Grippers are fixed to a robot through this part, usually on an adapter plate made to suit it. Zero is the front face of the bearing's inner ring, forward plus. The ring has a 58 mm bore, free to a depth of 3.3 mm; six M3 screws on a 64 mm circle pass through it into a gear behind. A fixed sleeve, 53 mm outside, ends at −1 mm. An oil seal for a 72 mm shaft runs between 3 and 8 mm, in a cap that ends at 9 mm. A notch in the cap's front face, midway between two of the M3 screws, marks the joint's zero. Hoses need a clear 50 mm. Peak loads are 80 N·m of bending and 35 N·m of twist, at up to 720°/s, with coolant about. Adapters must go back on in the same position. 1,000 per year.

The seal fixes the outside at 72 mm and the hoses fix the bore at 50, so only an 11 mm ring is left. That asks for steel. I turn it from 42CrMo4 and harden and grind the seal's track together with the spigot that centres it in the bearing.

The tool face stands at 14 mm, 5 mm in front of the cap. It has six M4 threads on a 62 mm circle, between the M3 screws. At 80 N·m the worst sees 4 × 80/(6 × 0.062) = 860 N. One 3 mm dowel hole sets an adapter's angle but does not centre it: M4 screws in 4.5 mm holes leave 0.25 mm of play each way. To go back on in the same position, each adapter also needs a rim that fits closely over the 72 mm outside, at most 4 mm deep so that it clears the cap, and cut away at the flange's own zero notch, which it would otherwise hide. I therefore grind that outside to h7 right up to the tool face's chamfer.

The M3 heads sink 5 mm. Only 1 mm of wall remains outside them, but it lies beyond the seal's track. A 54 mm recess behind clears the fixed sleeve by 0.5 mm.

CAD program (build123d, mm):

```python
"""Tool flange. z runs forward; the brief's zero, the front face of the bearing's inner ring, is at z = 61."""

import math
from typing import NamedTuple
from build123d import *

FLANGE_AHEAD = 75
ADD = Mode.ADD
CUT = Mode.SUBTRACT


def slope(degrees):
    return math.tan(math.radians(degrees))


def polar(radius, degrees, about=(0, 0)):
    return about[0] + radius * math.cos(math.radians(degrees)), about[1] + radius * math.sin(math.radians(degrees))


def pcd(diameter, count, first=0):
    """Places on a pitch circle."""
    return [polar(diameter / 2, first + 360 * k / count) for k in range(count)]


def rect(x0, x1, y0, y1, radius=0):
    return [(x0, y0, radius), (x1, y0, radius), (x1, y1, radius), (x0, y1, radius)]


def along_z(z=0, x=0, y=0, way=1):
    return Plane((x, y, z), (1, 0, 0), (0, 0, way))


def moved(plane, x=0, y=0, z=0):
    return Plane(plane.from_local_coords((x, y, z)), plane.x_dir, plane.z_dir)


def outline(corners, plane=Plane.XY):
    """A sketch through corners (x, y) or (x, y, radius); a number gives a circle of that diameter."""
    if not isinstance(corners, list):
        return Face(Wire.make_circle(corners / 2, plane))
    points, turns = [Vector(*c[:2]) for c in corners], []
    for k, corner in enumerate(corners):
        at, radius = points[k], corner[2] if len(corner) > 2 else 0
        back, on = (points[k - 1] - at).normalized(), (points[(k + 1) % len(points)] - at).normalized()
        half = math.radians(back.get_angle(on)) / 2
        run = radius / math.tan(half)
        turns.append([at + back * run, at + (back + on).normalized() * (radius / math.sin(half) - radius), at + on * run] if radius else [at])
    edges = []
    for turn, following in zip(turns, turns[1:] + turns[:1]):
        if len(turn) > 1:
            edges.append(Edge.make_three_point_arc(*map(plane.from_local_coords, turn)))
        if (following[0] - turn[-1]).length > 1e-6:
            edges.append(Edge.make_line(plane.from_local_coords(turn[-1]), plane.from_local_coords(following[0])))
    return Face(Wire(edges))


def block(corners, z0, z1, plane=Plane.XY, mode=ADD):
    extrude(outline(corners, plane.offset(z0)), z1 - z0, plane.z_dir, mode=mode)


def turned(profile, plane=Plane.XY, mode=ADD):
    """A revolve about the plane's normal through corners (diameter, height) or (diameter, height, radius)."""
    side = Plane(plane.origin, plane.x_dir, -plane.y_dir)
    revolve(outline([(d / 2, *rest) for d, *rest in profile], side), Axis(plane.origin, plane.z_dir), mode=mode)


def sink(places, steps, point=True):
    """The same drilled hole below each place: (diameter, top, bottom) steps, ending in the drill's point."""
    corners = [(d / 2, z) for d, top, bottom in steps for z in (top, bottom)]
    tip = steps[-1][2] - point * steps[-1][0] / 2 * slope(20)
    hole = Solid.revolve(outline([(0, steps[0][1]), *corners, (0, tip)], Plane.XZ), 360, Axis.Z)
    add([hole.moved(place) for place in places], mode=CUT)


def drill(plane, spots, diameter, depth, point=True):
    sink([moved(plane, *spot).location for spot in spots], [(diameter, 0, -depth)], point)


METRIC = {3: (0.5, 3.4, 6, 5.5, 2.5), 4: (0.7, 4.5, 8, 7, 3), 5: (0.8, 5.5, 9.5, 8.5, 4), 6: (1, 6.6, 11, 10, 5), 8: (1.25, 9, 14.5, 13, 6),
          10: (1.5, 11, 17.5, 16, 8), 12: (1.75, 13.5, 19.5, 18, 10), 16: (2, 18, 26, 24, 14)}
LOCK_WASHER = {4: 0.5, 5: 0.6, 6: 0.7, 8: 0.8}  # ribbed, as wide as the head and captive under it, on screws with a short grip


class Bolts(NamedTuple):
    """A set of screws in a joint's frame: their heads bear at z = head and look the given way; grip lies between head and thread."""
    size: int
    length: int
    grip: float
    head: float
    way: int
    spots: list
    button: bool = False
    locked: bool = False

    @property
    def washer(self):
        return LOCK_WASHER[self.size] if self.locked else 0

    @property
    def thread(self):
        return self.length - self.grip + 2 * METRIC[self.size][0]

    @property
    def drilled(self):
        return self.thread + 2.5 * METRIC[self.size][0]

    def places(self, frame=Plane.XY, down=0):
        return [Plane(frame.from_local_coords((x, y, self.head - self.way * down)), frame.x_dir, frame.z_dir * self.way).location for x, y in self.spots]


def tap(bolts, frame=Plane.XY, through=0):
    blind = [(bolts.size, 0, -bolts.thread), (bolts.size - METRIC[bolts.size][0], -bolts.thread, -bolts.drilled)]
    sink(bolts.places(frame, bolts.grip), [(bolts.size, 0, -through)] if through else blind, not through)


def clear(bolts, frame=Plane.XY, sunk=0):
    _, hole, counterbore, _, _ = METRIC[bolts.size]
    sink(bolts.places(frame), [(counterbore, sunk, 0)] * bool(sunk) + [(hole, 0, -bolts.grip)], False)


class Mark(NamedTuple):
    """A witness notch in a face, from one radius out to another; the two of a joint line up at its zero."""
    face: Plane
    inner: float
    outer: float
    degrees: float

    def cut(self):
        along = Plane(self.face.origin, self.face.from_local_coords(polar(1, self.degrees)) - self.face.origin, self.face.z_dir)
        block(rect(self.inner - MARK_WIDE / 2, self.outer + MARK_WIDE / 2, -MARK_WIDE / 2, MARK_WIDE / 2, MARK_WIDE / 2), -MARK_DEEP, 0, along, CUT)


MARK_WIDE, MARK_DEEP = 2, 1.5
SHIM = 0.5
PASSAGE = 50
J6_BEARING_AT = 50
J6_BEARING_END = 61
J6_BORE = 58
J6_SEAL = (72, 82, 5)
J6_INNER_BOLTS = Bolts(3, 25, 20 + SHIM, J6_BEARING_AT + 20, 1, pcd(64, 6, 30))
FLANGE_MARK = Mark(along_z(FLANGE_AHEAD), J6_SEAL[0] / 2 - 1, J6_SEAL[0] / 2 + 1, 180)
TOOL_HOLES, TOOL_DOWEL, TOOL_DOWEL_HOLE = Bolts(4, 7, 0, FLANGE_AHEAD, 1, pcd(62, 6)), polar(31, 15), (3, 6)  # a 50 bore leaves no room for an ISO 9409 pattern: tools take an adapter
LINER = 53
INNER_SEAL = (LINER, J6_BORE, 3.6)
INNER_SEAL_AT = J6_BEARING_AT + 4
SLEEVE_END = J6_BEARING_END - 1


def tool_flange_profile():
    outside, spigot, nose, recess = J6_SEAL[0], J6_BORE - 0.02, INNER_SEAL_AT + INNER_SEAL[2] + 0.2, SLEEVE_END + 0.5
    return [(LINER + 1, nose), (spigot - 1, nose), (spigot, nose + 0.5), (spigot, J6_BEARING_END), (outside - 2, J6_BEARING_END), (outside, J6_BEARING_END + 2),
            (outside, FLANGE_AHEAD - 0.5), (outside - 1, FLANGE_AHEAD), (PASSAGE + 2, FLANGE_AHEAD), (PASSAGE, FLANGE_AHEAD - 1), (PASSAGE, recess), (LINER + 1, recess)]


with BuildPart() as part:  # the seal's track is hardened, then plunge-ground with the spigot
    turned(tool_flange_profile())
    clear(J6_INNER_BOLTS, sunk=FLANGE_AHEAD - J6_INNER_BOLTS.head)
    tap(TOOL_HOLES)
    drill(along_z(FLANGE_AHEAD), [TOOL_DOWEL], *TOOL_DOWEL_HOLE)
    FLANGE_MARK.cut()

result = part.part
```
